For the fine rotation of a wafer stage, a finger-turned screw pushes sideways on a round steel arm, 8 mm thick, 61 mm from the stage's axis. A spring plunger presses the arm back against it with 14 to 29 N. Zero is the point of contact at mid-travel, positive toward the fingers. The screw runs in a fixed bush with an M5 x 0.5 thread from 13.5 to 22 and must travel 7.5 mm each way, which tilts the arm by 7°. It may not come out of the bush. A lock nut 7 mm thick and 20 mm across runs on the same thread outside the bush, and its face stands at 29.5 at mid-travel. Fingers may twist with 0.5 N m at either end stop. 30 a year are needed.

The arm tilts under the tip, so the tip is a ball of 4 mm diameter: it touches at one point at every angle. Half a millimetre of pitch on 61 mm gives 0.47° per turn.

To keep the screw in, I cut a groove 3.2 mm in diameter for a retaining clip, with its outer wall at 6. The clip meets the bush's inner end after 7.5 mm. Inward, the lock nut meets the bush after the same distance, but that alone doesn't stop the screw: the bush holds the loose nut, and the screw turns on through both. On a plain shank, threaded from 6 to 42, 5.5 mm of thread would lie behind the nut, and the screw would stop only after 13 mm. Long before that, just past 7°, the arm would meet the end of its slot in the housing, and 0.5 N m at the screw would then push it with about 1000 N, which at the slot, only 42 mm from the axis, forces it against the housing with about 1500 N. So the shank is 8 mm thick from 36.5 to the head, with a relief 1.5 mm wide and 4.3 mm in diameter in front of this shoulder, and the thread runs from 6 to 35. The shoulder backs the nut, and the screw stops at 7.5 mm. There the arm stands at 7.05°, only 0.01 mm from the end of its slot and 0.06 mm from the cheek of the fork that holds bush and plunger. The lengths that set the stop vary by more than that, so I ask the designers of the housing and the fork to take both back by 0.5 mm on the plunger's side. Until they do, the arm can still strike before the screw stops. The head is 21 mm across and 11 long, and starts at 53; fully in, it still stands 16.5 mm clear of the nut.

At the outer stop 0.5 N m can press the clip with about 550 N, at a friction of 0.15. The ledge that takes it has 4.5 mm², so about 120 MPa. 17-4PH, bought heat treated, carries that easily and resists wear at the ball. It is turned in stages from the ball end, each close to the collet, because the neck is thin.

The part in CadQuery (millimetres):

```python
"""Tangent screw."""

import math

import cadquery as cq

TANGENT_CLIP_AT = 6
TANGENT_SHOULDER_AT = 36.5  # backs the lock nut, which stops the screw inward

result = (
    cq.Workplane("XZ")
    .moveTo(0, 0)
    .threePointArc((2 * math.sin(math.pi / 4), 2 - 2 * math.cos(math.pi / 4)), (2, 2))
    .lineTo(2, TANGENT_CLIP_AT - 0.65)
    .lineTo(1.6, TANGENT_CLIP_AT - 0.65)  # for a DIN 6799 clip
    .lineTo(1.6, TANGENT_CLIP_AT)
    .lineTo(2.5, TANGENT_CLIP_AT)
    .lineTo(2.5, TANGENT_SHOULDER_AT - 1.5)
    .lineTo(2.15, TANGENT_SHOULDER_AT - 1.5)  # the thread's relief
    .lineTo(2.15, TANGENT_SHOULDER_AT)
    .lineTo(4, TANGENT_SHOULDER_AT)
    .lineTo(4, 53)
    .lineTo(10.5, 53)
    .lineTo(10.5, 63)
    .lineTo(9.5, 64)
    .lineTo(0, 64)
    .close()
    .revolve(360, (0, 0, 0), (0, 1, 0))
)
```
